Behind the stator of a 325 V servo motor, live coil pins and the rim of a circuit board stand close to an earthed aluminium bore. This part insulates the bore there. Distances are rearward from the stator's rear face.

- Bore: 55 mm, smooth but for the phase cores' window, 9 mm round the bore by 4 mm along it and lined with rubber, and three tapped holes near it, whose screws end short of the bore.
- Room along the axis: 12 mm, up to the rim of the rear bearing shield.
- The board is 53 mm across; the pins reach a radius of 25.5 mm and end 8.1 mm from the stator.
- Three phase cores, each 1.6 mm thick, come in side by side through the wall, 8 mm from the stator.
- It goes in from the open rear, after the stator, and must not creep into the rotor's space.
- The place runs near 100 °C.
- 50,000 a year.

Between board and bore there is only 1 mm, so a moulded sleeve would be thin and hard to fill. Polyester film of 0.25 mm does the job and leaves 0.7 mm to the board's edge. It is cut flat with a steel-rule die and rolled hot to a ring, so it needs no mould.

The ring is 11.5 mm wide, which covers the pins and stops 0.5 mm short of the shield. Its outside is 54.94 mm, leaving 0.03 mm all round for the bond that keeps it in place.

The seam stays open by 0.5 mm, so the ring can be squeezed a little to go in. It leaves a strip of the bore bare, midway between two pins and 4.7 mm from each. The board's rim is only 1 mm from that strip, so the board's copper must keep 3 mm away from it. The seam lies opposite the phase cores. Their hole is a slot, 6 mm round the bore and 3 mm along it, centred 8 mm from the stator, and passes the three cores side by side.

The part in OpenSCAD (millimetres):

```openscad
// Bore liner. Film rolled to the housing's bore, with a hole on +x for the phase cores, and its seam opposite.
//
// z = 0 is the stator's rear face, and -z points rearward. WINDOW_Z and STACK_FRONT are counted from the motor's mounting face.

$fn = 360;

WINDOW_Z = -76.5;
SHEET = 0.5;
SHEETS = 93;
STACK = SHEET * SHEETS;
STACK_FRONT = -22;
STACK_REAR = STACK_FRONT - STACK;
STATOR_D = 55;
// lines the bore round the coil pins
FILM_T = 0.25;
FILM_W = 11.5;
FILM_SEAM = 0.5;
FILM_HOLE = [6, 3];
GLUE = 0.03;

outer = STATOR_D / 2 - GLUE;

module slot(length, width) {
    hull()
        for (side = [-1, 1])
            translate([side * (length - width) / 2, 0])
                circle(d = width);
}

module film() {
    difference() {
        translate([0, 0, -FILM_W])
            linear_extrude(FILM_W)
                difference() {
                    circle(outer);
                    circle(outer - FILM_T);
                    translate([-STATOR_D, -FILM_SEAM / 2])
                        square([STATOR_D, FILM_SEAM]);
                }
        translate([0, 0, WINDOW_Z - STACK_REAR])
            rotate([90, 0, 90])
                linear_extrude(STATOR_D)
                    slot(FILM_HOLE[0], FILM_HOLE[1]);
    }
}

film();
```
